An underwater vehicle's gripper is a round tube, 22.225 mm in diameter, slung under a plastic plate by two clamps. You have the upper half of the clamp; a separate cap closes it from below.

Datum: the tube's axis, z up, x across.

- The plate's underside is at z 16.5. It has M3 threads, 7.7 mm deep, at x ±8.3.
- The cap's upper face is at z −0.5. Its M3 screws come up at x ±14.4 and reach z 8.

The upper half is screwed to the plate first, then the tube is offered up. The tube must be gripped hard enough not to turn or slide, and its anodised surface must not be scratched. With 2 kg in the jaws and a snatch, the front clamp sees about 80 N downward. Room: 45 mm across, 30 mm along the tube. Sea water. 800 a year.

The tube covers the plate screws once it is in, so their heads must disappear into the saddle. That decides the layout.

The block is 36 mm wide and 24 mm long, in acetal, which doesn't scratch anodising or corrode. Its profile is milled on end, with a half-round seat of the tube's own diameter. The lower face stops at z 0.5, which leaves 1 mm to the cap, so the screws squeeze the tube before the halves meet.

The plate screws go through 3.4 mm holes. Their 6 mm counterbores run up to z 13, leaving 3.5 mm under the heads. A 2.4 mm pan head then ends at z 10.6, about 1 mm clear of the tube. An M3 x 10 screw gets 6.5 mm of thread in the plate, plenty for 40 N each.

The cap's threads are tapped 9.5 mm deep at x ±14.4, with 1.6 mm of wall to the counterbores, which reach 0.2 mm further out than the seat.

The model, in FreeCAD:

```python
"""Clamp base."""

import FreeCAD as App
import Part
from FreeCAD import Vector

SIDES = (-1, 1)
COARSE = {2: 0.4, 2.5: 0.45, 3: 0.5, 4: 0.7, 5: 0.8, 6: 1}


def thread(size, at, along, length):
    """A thread that starts at a point; size is a coarse metric diameter, or (diameter, pitch)."""
    d, pitch = size if isinstance(size, tuple) else (size, COARSE[size])
    return {"d": d, "pitch": pitch, "from": Vector(*at), "to": Vector(*at) + along * length}


def rod(d, at, along, length):
    return Part.makeCylinder(d / 2, length, Vector(*at), along)


def holes(d, places, along, depth):
    return [rod(d, at, along, depth) for at in places]


TAP_RUN_OUT = 2  # pitches of core hole past a blind thread


def tapped(threads):
    tools = []
    for t in threads:
        way = t["to"] - t["from"]
        tools.append(rod(t["d"], t["from"], way, way.Length))
        tools.append(rod(t["d"] - t["pitch"], t["to"], way, TAP_RUN_OUT * t["pitch"]))
    return tools


def block(xs, ys, zs):
    size = [abs(b - a) for a, b in (xs, ys, zs)]
    return Part.makeBox(*size, Vector(min(xs), min(ys), min(zs)))


Y = Vector(0, 1, 0)
Z = Vector(0, 0, 1)
SKID_Z = 34
CLAMP_X = 8.3
CLAW_Z = 17.5
CLAW_D = 22.225
CLAMP_W = 36
CLAMP_L = 24
CLAMP_GAP = 1
CLAMP_SCREW_X = 14.4
CLAMP_SEAT = 13
CLAMP_THREADS = [thread(3, (s * CLAMP_SCREW_X, 0, CLAMP_GAP / 2), Z, 9.5) for s in SIDES]

base = block((-CLAMP_W / 2, CLAMP_W / 2), (-CLAMP_L / 2, CLAMP_L / 2), (CLAMP_GAP / 2, SKID_Z - CLAW_Z))
cuts = holes(CLAW_D, [(0, -CLAMP_L, 0)], Y, 2 * CLAMP_L)
cuts += holes(3.4, [(s * CLAMP_X, 0, 0) for s in SIDES], Z, SKID_Z)
cuts += holes(6, [(s * CLAMP_X, 0, 0) for s in SIDES], Z, CLAMP_SEAT)
cuts += tapped(CLAMP_THREADS)
for tool in cuts:
    base = base.cut(tool)

result = base.removeSplitter()
Part.show(result)
```
